- Carries two folding propeller blades on top of a drone's motor.
- Datum: the motor bell's flat top, on the rotor's axis.
- Bell: M4 threads at (±9, ±19). A shaft head 20 mm across stands 3 mm proud and centres the hub.
- Blades: pivots at x ±38. Root eyes have a 15 mm radius, and each blade swings about 100° both ways.
- Each blade turns on an 18 mm sleeve, standing from z 15 to z 31. An M8 bolt from above clamps it.
- A flat cap plate lies across both sleeves at z 31. A slot in it, 32 mm along x and 10 mm wide, leaves the middle open.
- At 3,700 rpm each blade pulls outward with 4.6 kN; the pair lifts 332 N and takes 14 N m.
- Rain, dust and spray.
- 1,200 a year, four per drone.

The outward pull rules here. Each bolt is held at both ends, by a wing of the hub below and by the cap plate above, so each end takes about 2.3 kN. The wing is 10 mm thick and 26 mm wide; less the M8 hole that is 180 mm², or 13 MPa.

I mill it from 6061-T6. A post between the blades rises to z 31, level with the sleeves, so the cap plate lies flat on all three. The post ends at x ±20, which leaves the swinging eyes 3 mm.

A 5 mm foot spreads to y ±25 and keeps the M4 heads clear of the post. The recess below fits the 20 mm shaft head.

To save weight the post is hollowed from above, 24 mm deep with 4 mm walls. That leaves 3.8 mm over the recess. Rain and spray come in through the cap plate's slot, and without a drain up to 13 ml would stand there. So a 4 mm hole runs through both long walls at x 0, z 8.5, and comes out between the M4 heads. It dips 0.5 mm below the hollow's floor, so that no lip holds water back; under that groove 3.3 mm is left over the recess.

The model, in build123d:

```python
"""Blade hub. The bell's top, the datum, lies at z = 92."""

from collections import namedtuple
from build123d import *

Bore = namedtuple("Bore", "at way d depth kind blind fine", defaults=("drill", False, None))  # kind: drill, flat, tap or ream; fine: a pitch
PITCH = {3: 0.5, 4: 0.7, 5: 0.8, 6: 1.0, 8: 1.25, 10: 1.5}
LEAD_IN = 0.3
Y, Z = Vector(0, 1, 0), Vector(0, 0, 1)
BOTH = (1, -1)
BELL_TOP = 92
SHAFT_HEAD_D = 20
SHAFT_HEAD_T = 3
HUB_SCREWS = [(sx * 9, sy * 19) for sx in BOTH for sy in BOTH]
HUB_FOOT = 5
HUB_POST = 20
HUB_WING = 10
HUB_W = 26
HUB_POCKET = 24
HUB_DRAIN_D = 4
HUB_DRAIN_DIP = 0.5  # below the hollow's floor, so that no lip holds water back
BLADE_PLANE = 115
BLADE_PIVOT = 38
BLADE_WASHER_T = 0.9
BLADE_ROOT_T = 14.2
HUB_TOP = BLADE_PLANE + BLADE_ROOT_T / 2 + BLADE_WASHER_T
WING_TOP = BLADE_PLANE - BLADE_ROOT_T / 2 - BLADE_WASHER_T


def facing(at, out):
    """A place whose z points along out, as a screw's head does."""
    return Plane(Vector(at), z_dir=Vector(out)).location


def rod(at, way, d, length):
    return Solid.make_cylinder(d / 2, length, Plane(Vector(at), z_dir=Vector(way)))


def taper(at, way, d0, d1, length):
    return Solid.make_cone(d0 / 2, d1 / 2, length, Plane(Vector(at), z_dir=Vector(way)))


def block(xs, ys, zs):
    """A box between the given limits; one number stands for as much to each side."""
    (x0, x1), (y0, y1), (z0, z1) = (sorted(v) if isinstance(v, tuple) else (-v, v) for v in (xs, ys, zs))
    return Solid.make_box(x1 - x0, y1 - y0, z1 - z0, Plane((x0, y0, z0)))


def cut(*shapes):
    add(list(shapes), mode=Mode.SUBTRACT)


def outline(corners, plane=Plane.XY):
    """A sketch through corners (x, y) or (x, y, radius)."""
    with BuildSketch() as sketch:
        points = [tuple(c)[:2] for c in corners]
        Polygon(*(points if area(points) > 0 else points[::-1]), align=None)
        for x, y, radius in (c for c in map(tuple, corners) if len(c) == 3 and c[2]):
            fillet(sketch.vertices().sort_by_distance((x, y, 0))[0], radius)
    return plane * sketch.face()


def area(points):
    return sum(a[0] * b[1] - b[0] * a[1] for a, b in zip(points, [*points[1:], points[0]])) / 2


def whole(half):
    """A right half and its mirror image."""
    return [*half, *((-x, *rest) for x, *rest in reversed(half))]


def level(z):
    return Plane.XY.offset(z)


def drill(bores):
    """Cuts holes. Threads are plain; a blind one has its core hole two pitches deeper; threads and fits have a lead-in."""
    holes = []
    for bore in bores:
        (at, way, d, depth, kind, blind, _), (core, deep) = bore, core_hole(bore)
        mouth = [(d / 2 + LEAD_IN, 0), (d / 2, LEAD_IN)] if kind in ("tap", "ream") else [(d / 2, 0)]
        point = [(core / 2, depth), (core / 2, deep), (0, deep + 0.3 * core)] if blind else [(0, depth)]
        holes.append(facing(at, way) * Solid.revolve(outline([(0, 0), *mouth, (d / 2, depth), *point], Plane.XZ), 360, Axis.Z))
    cut(*holes)


def pitch_of(bore):
    return bore.fine or PITCH[bore.d]


def core_hole(bore):
    """Diameter and depth of the drill that goes before a tap or reamer."""
    if bore.kind == "tap":
        return round(bore.d - pitch_of(bore) + 0.01, 1), bore.depth + 2 * pitch_of(bore)
    return bore.d - (0.2 if bore.d < 13 else 0.5) * (bore.kind == "ream"), bore.depth


HUB_BORES = [*(Bore((s * BLADE_PIVOT, 0, WING_TOP), -Z, 8, HUB_WING, "tap") for s in BOTH), *(Bore((*p, BELL_TOP + HUB_FOOT), -Z, 4.5, HUB_FOOT) for p in HUB_SCREWS),
             Bore((0, HUB_W / 2, HUB_TOP - HUB_POCKET - HUB_DRAIN_DIP + HUB_DRAIN_D / 2), -Y, HUB_DRAIN_D, HUB_W)]  # the last drains the hollow through both long walls

with BuildPart() as hub:
    with BuildSketch(level(BELL_TOP)):
        SlotCenterToCenter(2 * BLADE_PIVOT, HUB_W)
    extrude(amount=HUB_TOP - BELL_TOP)
    for s in BOTH:
        cut(block((s * HUB_POST, s * 60), HUB_W, (WING_TOP, HUB_TOP)), block((s * (HUB_POST + 2), s * 60), HUB_W, (BELL_TOP, WING_TOP - HUB_WING)))
    foot = [(HUB_POST + 2, HUB_W / 2), (15, HUB_W / 2, 6.5), (15, 25, 5)]
    extrude(outline(whole([*((x, -y, *r) for x, y, *r in reversed(foot)), *foot]), level(BELL_TOP)), HUB_FOOT)
    with BuildSketch(level(HUB_TOP)):
        RectangleRounded(2 * HUB_POST - 8, HUB_W - 8, 6.5)
    extrude(amount=-HUB_POCKET, mode=Mode.SUBTRACT)
    cut(rod((0, 0, BELL_TOP), Z, SHAFT_HEAD_D, SHAFT_HEAD_T + 0.2), taper((0, 0, BELL_TOP), Z, SHAFT_HEAD_D + 1, SHAFT_HEAD_D - 1, 1))
    drill(HUB_BORES)

result = hub.part
```
